At the top of a rover's tubular mast, this piece makes the change from a round tube to a flat seat for the camera's bracket. The tube's upper end is the datum. It is 14.29 mm outside and bored to 11.4 mm for a depth of 19 mm; the joint is bonded with retaining compound, and an M3 screw through one wall, 6 mm below the end, sets the angle. The bracket is 1.9 mm sheet with a flat 42 × 27 mm base, 16.5 mm above the tube's end, and four M3 button-head screws, 5 mm long, on a 24 mm circle, their places turned 45° from the tube's screw. The camera's tilt axis is 75.8 mm above the tube's end, and a hand may push there with 20 N from any side. It works outdoors in dust and drips. Twenty a year are built.

Every face except the screw holes is round, so it is turned from 6061-T6 bar in one piece, then drilled and tapped in a jig.

The spigot is 11.36 mm in diameter, which leaves the compound 0.04 mm, and 18 mm long, 1 mm short of the seat's bottom, so the shoulder lands on the tube. An M3 hole crosses it 6 mm down. That is its weakest section: even without help from the tube, the push gives 20 × 82 / 79 = 21 MPa, against a yield of about 275.

Above the tube come a 13 mm neck and a 16 mm hub. The flange on top is 32 mm across and 3 mm thick, and its four tapped holes go right through. The bracket's screws enter it by 3.1 mm, so they use the whole thread and come out beside the hub, whose edge is 2.5 mm inside the holes.

The part in build123d (millimetres):

```python
"""Mast cap."""

import math
from build123d import *

BOND_GAP = 0.04  # on the diameter, for retaining compound
TUBE_D = 14.287
TUBE_SEAT, SPIGOT_L, TUBE_SCREW_IN = 11.4, 18, 6  # the tube's seat is bored and bonded; its screw sets the angle
SPIGOT_D = TUBE_SEAT - BOND_GAP
CAP_NECK, CAP_HUB, CAP_FLANGE, CAP_PCD = (13, 8), (16, 5.5), (32, 3), 24  # diameter, length
CAP_H = CAP_NECK[1] + CAP_HUB[1] + CAP_FLANGE[1]
DOWN = (Align.CENTER, Align.CENTER, Align.MAX)
CUT = Mode.SUBTRACT


def circle_of(diameter, start=45):
    """Four places on a bolt circle."""
    return [(diameter / 2 * math.cos(math.radians(start + 90 * k)), diameter / 2 * math.sin(math.radians(start + 90 * k))) for k in range(4)]


def frame(origin, z=(0, 0, 1), x=None):
    return Plane(origin, x_dir=x or ((1, 0, 0) if abs(z[0]) < 0.9 else (0, 1, 0)), z_dir=z).location


def turned(profile):
    """A solid of revolution about z through (radius, z) corners."""
    with BuildPart() as body:
        with BuildSketch(Plane.XZ):
            with BuildLine():
                Polyline(*profile, close=True)
            make_face()
        revolve(axis=Axis.Z)
    return body.part


def mast_cap_profile():
    spigot, neck, hub, rim = SPIGOT_D / 2, CAP_NECK[0] / 2, CAP_HUB[0] / 2, CAP_FLANGE[0] / 2
    under = CAP_H - CAP_FLANGE[1]
    return [(0, -SPIGOT_L), (spigot - 0.6, -SPIGOT_L), (spigot, 0.6 - SPIGOT_L), (spigot, 0), (neck, 0), (neck, CAP_NECK[1]), (hub, CAP_NECK[1]), (hub, under), (rim - 0.3, under), (rim, under + 0.3),
            (rim, CAP_H - 0.3), (rim - 0.3, CAP_H), (0, CAP_H)]


with BuildPart() as cap:
    add(turned(mast_cap_profile()))
    with Locations(frame((0, 0, -TUBE_SCREW_IN), (0, 1, 0))):
        Cylinder(1.5, TUBE_D, mode=CUT)  # M3
    with Locations(*circle_of(CAP_PCD)), Locations((0, 0, CAP_H)):
        Cylinder(1.5, CAP_FLANGE[1], align=DOWN, mode=CUT)  # M3

result = cap.part
```
